Two level rails under a drone's body carry its spray tank and batteries and hold the landing legs together. That makes 400 a year.

The rail's middle is the datum. Its ends sit in round sockets of 16.1 mm bore, whose floors are 311.7 mm apart. Glue and level 3 mm pins hold it there, 142.8 mm from the middle. Two hangers with the same bore slide on and are glued and pinned the same way at ±96 mm.

The legs' axes cross the rail's line at ±170.8 mm. In a 3 g landing each hanger presses down with 110 N while the legs pull the rail lengthwise with about 540 N. Keep it light, since every gram costs flying time. Spray liquid drips on it.

Bending governs. Taken as a beam on the two legs, the rail sees 110 N × 74.8 mm = 8.2 N m between the hangers. A 16 mm tube with a 0.6 mm wall has a section modulus of 108 mm³, which gives 76 MPa. The lengthwise pull adds 540 N over 25 mm² beside the pin holes, or 21 MPa. In 7075 the sum is about a fifth of yield.

The 3.1 mm cross holes lie level, at mid-height, where bending stresses the wall least. Against a landing pull, and without the glue's help, each pin bears on the two thin walls with 540 / (2 × 3 × 0.6) = 150 MPa, which 7075 also takes.

The piece is 310.7 mm of drawn tube, sawn, drilled four times in one line and anodised. It weighs about 25 g.

The rail stops 0.5 mm short of each socket floor. If it filled the 311.7 mm between them, an end sawn 0.2 mm long would keep its pin hole from lining up, as the pin has only 0.05 mm of play each way. The holes are set out from the middle, and the outer ones lie 12.5 mm from the ends.

The part in build123d (millimetres):

```python
"""Rail, along X from one end at x = 0: its middle is at x = 155.3, and the cross holes, level in use, lie along Z here."""

import math
from build123d import *

ARM_Z = 505  # arm axes over the floor
HINGE_R = 321  # hinge faces from the middle
ARM_PIN_D, LEG_PIN_D, PIN_PLAY = 4, 3, 0.1  # spring pins: tight in the socket, free in the tube
ARM_D, ARM_WALL = 30, 0.8
LEG_D, LEG_WALL = 20, 0.8
ROD_D, ROD_WALL = 16, 0.6
STUB_L, ARM_L = 180, 290
PLATE_T = 2
PLATE_GAP = 42
SOCKET_DEPTH = 40
SLEEVE_PIN = 20
ROOT_R = 186
ROOT_L = 35
ROOT_PIN = 12
INNER_T = 12
MOUNT_PIN = 24
SKID_X, SKID_Z, SKID_L, LEG_Y, SPLAY = 302, 20, 470, 86, 18.5
FOAM_D = 40
FOAM_L = 88
FOAM_BORE = 19
TEE_FLOOR = 12
TEE_PIN = 21
SOCKET_FLOOR = 6
SOCKET_PIN = 24
RAIL_Z = 412
RAIL_TEE_PIN = 5
RAIL_FLOOR = 15
RAIL_GAP = 0.5  # free before each socket floor, so that an end sawn long doesn't keep its pin out
RAIL_PIN = 28
SIN, COS = math.sin(math.radians(SPLAY)), math.cos(math.radians(SPLAY))
FLOOR_Z = ARM_Z - PLATE_GAP / 2  # inside of the bottom plate
BELLY_Z = FLOOR_Z - PLATE_T
LEG_TOP, LEG_RAIL = (BELLY_Z - SKID_Z) / COS, (RAIL_Z - SKID_Z) / COS  # along the leg from the skid
LEG_L = LEG_TOP - SOCKET_FLOOR - TEE_FLOOR
RAIL_L = 2 * (SKID_X - LEG_RAIL * SIN - RAIL_FLOOR - RAIL_GAP)
HANGER_X = 96
BOOM_FROM = 58
BOOM_KNEE = 420
BOOM_END = 742
KNEE_FLOOR = 10
UP = (Align.CENTER, Align.CENTER, Align.MIN)
Z = Vector(0, 0, 1)


def rod(at, along, d, length, mode=Mode.ADD):
    with Locations(Plane(at, z_dir=along)):
        Cylinder(d / 2, length, align=UP, mode=mode)


def drill(at, along, d, depth):
    rod(at, along, d, depth, Mode.SUBTRACT)


def pin_hole(tube_d):
    return (ARM_PIN_D if tube_d == ARM_D else LEG_PIN_D) + PIN_PLAY


def tube(d, wall, length, holes=()):
    """A tube along X from 0, with cross holes along Z."""
    with BuildPart() as piece:
        with BuildSketch(Plane.YZ):
            Circle(d / 2)
            Circle(d / 2 - wall, mode=Mode.SUBTRACT)
        extrude(amount=length)
        for x in holes:
            drill((x, 0, -d), Z, pin_hole(d), 2 * d)
    return piece.part


STUB_FROM = HINGE_R - INNER_T - STUB_L
TUBES = {  # diameter, wall, length, cross holes
    "Stub tube": (ARM_D, ARM_WALL, STUB_L, (ROOT_R + ROOT_L - ROOT_PIN - STUB_FROM, STUB_L - SOCKET_DEPTH + SLEEVE_PIN)),
    "Arm tube": (ARM_D, ARM_WALL, ARM_L, (SOCKET_DEPTH - SLEEVE_PIN, ARM_L - SOCKET_DEPTH + MOUNT_PIN)),
    "Leg": (LEG_D, LEG_WALL, LEG_L, (TEE_PIN - TEE_FLOOR, LEG_RAIL + RAIL_TEE_PIN - TEE_FLOOR, LEG_TOP - SOCKET_PIN - TEE_FLOOR)),
    "Skid": (LEG_D, LEG_WALL, SKID_L, (SKID_L / 2 - LEG_Y, SKID_L / 2 + LEG_Y)),
    "Rail": (ROD_D, ROD_WALL, RAIL_L, (RAIL_PIN - RAIL_FLOOR - RAIL_GAP, RAIL_L / 2 - HANGER_X, RAIL_L / 2 + HANGER_X, RAIL_L - RAIL_PIN + RAIL_FLOOR + RAIL_GAP)),
    "Inner boom": (ROD_D, ROD_WALL, BOOM_KNEE - KNEE_FLOOR - BOOM_FROM, ()),
    "Outer boom": (ROD_D, ROD_WALL, BOOM_END - BOOM_KNEE - KNEE_FLOOR, ()),
    "Skid sleeve": (FOAM_D, (FOAM_D - FOAM_BORE) / 2, FOAM_L, ()),
}

result = tube(*TUBES['Rail'])
```
